The upper run of a toothed polyurethane belt sags unless something carries it. Design the bar that it slides on.

It sits on a level aluminium shelf, 300 long and 5 thick, with M4 threads on one line at the middle and 120 to either side. The tips of the belt's teeth pass 10 mm above the shelf. The teeth form a row that reaches from 12 mm inboard of the screw line to 11 mm outboard; beyond that is a smooth lane, which should stay free. Teeth are 5 high and 20 apart.

The belt runs both ways at 0.5 m/s and rests on the bar with about 5 N. There is silt and water, and nobody will grease it. Quantity: four a year.

With 5 N on it, the bar needs no strength, only a surface that slides wet, dry or dirty without grease. HDPE does, and takes up almost no water, so it keeps its height.

It is sawn from flat bar, 20 wide and 10 thick: the thickness brings its top to the teeth's tips, and the width stays within their row. It is as long as the shelf.

Both ends are bevelled at 45 degrees over the full height, because the belt runs both ways and a square end would catch each 5 mm tooth. That leaves 280 mm of flat, or 14 teeth, at the top.

Three M4 countersunk screws hold it. The sinks are 9.6 wide, so the heads lie below the surface and no tooth meets metal.

The model, in CadQuery:

```python
"""Runner."""

import math
import cadquery as cq

CLEAR = {3: 3.4, 4: 4.5, 5: 5.5, 6: 6.6, 8: 9}  # ISO 273 clearance holes
SHELF_L = 300
RUNNER_T = 10
RUNNER_W = 20
RUNNER_Y = (-120, 0, 120)
RUNNER_RAMP, RUNNER_SINK = 45, 9.6

ramp = RUNNER_T * math.tan(math.radians(RUNNER_RAMP))
runner = (
    cq.Workplane("XZ")
    .polyline([(-SHELF_L / 2, 0), (SHELF_L / 2, 0), (SHELF_L / 2 - ramp, RUNNER_T), (ramp - SHELF_L / 2, RUNNER_T)])
    .close()
    .extrude(RUNNER_W / 2, both=True)
    .faces(">Z")
    .workplane(origin=(0, 0, RUNNER_T))
    .pushPoints([(y, 0) for y in RUNNER_Y])
    .cskHole(CLEAR[4], RUNNER_SINK, 90)
)

result = runner
```
